We need the liquid tank of a disinfection robot: 16 L of dilute chlorine or peroxide solution, seen from outside through a slot in the cabinet's right wall.

Datum: the tank's vertical centre line and the drip tray that it stands in; y forward.
- Room: 231 (x) × 297 (y); the tray leaves 224 × 270 at its floor. The lid plate's underside is at 306.
- The lid seals on a 6 mm foam gasket, to be squeezed to 4. It has twelve M4 screws: x ±90 with y 0 and ±56, y ±113 with x 0 and ±66.
- Pump, pipes and floats hang from the lid within x ±74, y ±100.
- Front: a weld-in drain for a 30 mm hole, x 47, 38 up, which with its coupling stands out 16 and must drip into the tray; inside, a dip hose on the coupling reaches down to 3 above the tank's floor, so that the tank can be siphoned empty; a weld-in hand hatch for a 126 mm hole, x −18, 161 up.

The lid adds no load. Yearly need: 200.

A closed, seamless box for chlorine and peroxide, 200 times a year, points to rotationally moulded HDPE: the tool is cheap and there are no welds along the edges. Left in its natural colour, it shows the level through the wall.

At 221 × 266 × 302 mm with 3 mm walls it holds 16.4 L to the roof. It leaves 5 mm on either side, so a full tank bulges until the walls beside it support it. Edges are rounded to R12, so that the powder flows into them.

The mouth is 156 × 204 mm, just wider than everything that hangs from the lid. The rim left round it takes twelve 6 mm holes for rivet nuts. Their 4 mm heads act as spacers and set the gasket's squeeze.

The drain sits in a niche 64 mm wide and 22 mm deep, open at the bottom. The coupling's 16 mm stay inside the tank's outline, so drips land in the tray. Mouth, drain and hatch holes are milled after moulding.

The part in CadQuery (millimetres):

```python
"""Tank."""

import cadquery as cq

FOAM_GAP = 4
PLATE_T = 8
COVER_TOP = 242
DECK_GAP = FOAM_GAP
DECK_Z = COVER_TOP + DECK_GAP
DECK_TOP = DECK_Z + PLATE_T
CABINET_TOP = 570
FLOOR_T = 2
FLOOR_TOP = DECK_TOP + FLOOR_T
PAD_GAP = 6
DRIP_T = 2
DRIP_Z = FLOOR_TOP + PAD_GAP
TANK_Z = DRIP_Z + DRIP_T
TANK, TANK_X, TANK_R, TANK_T = (221, 266, CABINET_TOP - FOAM_GAP - TANK_Z), 23, 12, 3  # holds 16 L; when full it leans on the walls beside it
TANK_MOUTH = (156, 204)
MOUTH_R = 20
TANK_NUT_LINE = (90, 113)
TANK_NUT_PITCH = (66, 56)
TANK_NUT_HOLE = 6
DRAIN_X = 70
DRAIN_Z = 302
DRAIN_BOSS_D = 30
NICHE_W, NICHE_DEPTH, NICHE_R, NICHE_EDGE_R = 64, 22, 8, 6  # sets the drain back over the drip tray
DRAIN_Y = TANK[1] / 2 - NICHE_DEPTH
HATCH_AT = (5, 425)
HATCH_HOLE = 126
TANK_NUTS = [p for s in (-1, 1) for k in (-1, 0, 1) for p in ((s * TANK_NUT_LINE[0], k * TANK_NUT_PITCH[1]), (k * TANK_NUT_PITCH[0], s * TANK_NUT_LINE[1]))]


def holes(places, d, depth, plane):
    """Flat-floored holes into the face on the plane."""
    return cq.Workplane(plane).pushPoints(places).circle(d / 2).extrude(-depth)


TANK_TOP = cq.Plane((0, 0, TANK[2]), (1, 0, 0), (0, 0, 1))
NICHE_FACE = cq.Plane((DRAIN_X - TANK_X, DRAIN_Y, DRAIN_Z - TANK_Z), (-1, 0, 0), (0, 1, 0))
TANK_FRONT = cq.Plane((HATCH_AT[0] - TANK_X, TANK[1] / 2, HATCH_AT[1] - TANK_Z), (-1, 0, 0), (0, 1, 0))


def tank_body(wall=0):
    niche = (
        cq.Workplane(NICHE_FACE)
        .workplane(offset=-wall)
        .center(0, wall - NICHE_W / 2)
        .box(NICHE_W + 2 * wall, 2 * NICHE_W, NICHE_W, centered=(True, True, False))
        .edges()
        .fillet(NICHE_R + wall)
    )

    def on_niche_rim(edge):
        """The rim runs over the front and the bottom of the tank, with every edge ending on one of them."""
        beside = abs(edge.Center().x - (DRAIN_X - TANK_X)) < NICHE_W / 2 + wall + 1
        return beside and all(
            abs(v.Y - (TANK[1] / 2 - wall)) < 0.01 or abs(v.Z - wall) < 0.01
            for v in edge.Vertices()
        )

    return (
        cq.Workplane("XY", origin=(0, 0, wall))
        .box(*(size - 2 * wall for size in TANK), centered=(True, True, False))
        .edges()
        .fillet(TANK_R - wall)
        .cut(niche)
        .edges()
        .filter(on_niche_rim)
        .fillet(NICHE_EDGE_R - wall)
    )


mouth = (
    cq.Workplane(TANK_TOP)
    .rect(*TANK_MOUTH)
    .extrude(-2 * TANK_T)
    .edges("|Z")
    .fillet(MOUTH_R)
)

result = (
    tank_body()
    .cut(tank_body(TANK_T))
    .cut(mouth)
    .cut(holes(TANK_NUTS, TANK_NUT_HOLE, 2 * TANK_T, TANK_TOP))
    .cut(holes([(0, 0)], DRAIN_BOSS_D, 2 * TANK_T, NICHE_FACE))
    .cut(holes([(0, 0)], HATCH_HOLE, 2 * TANK_T, TANK_FRONT))
)
```
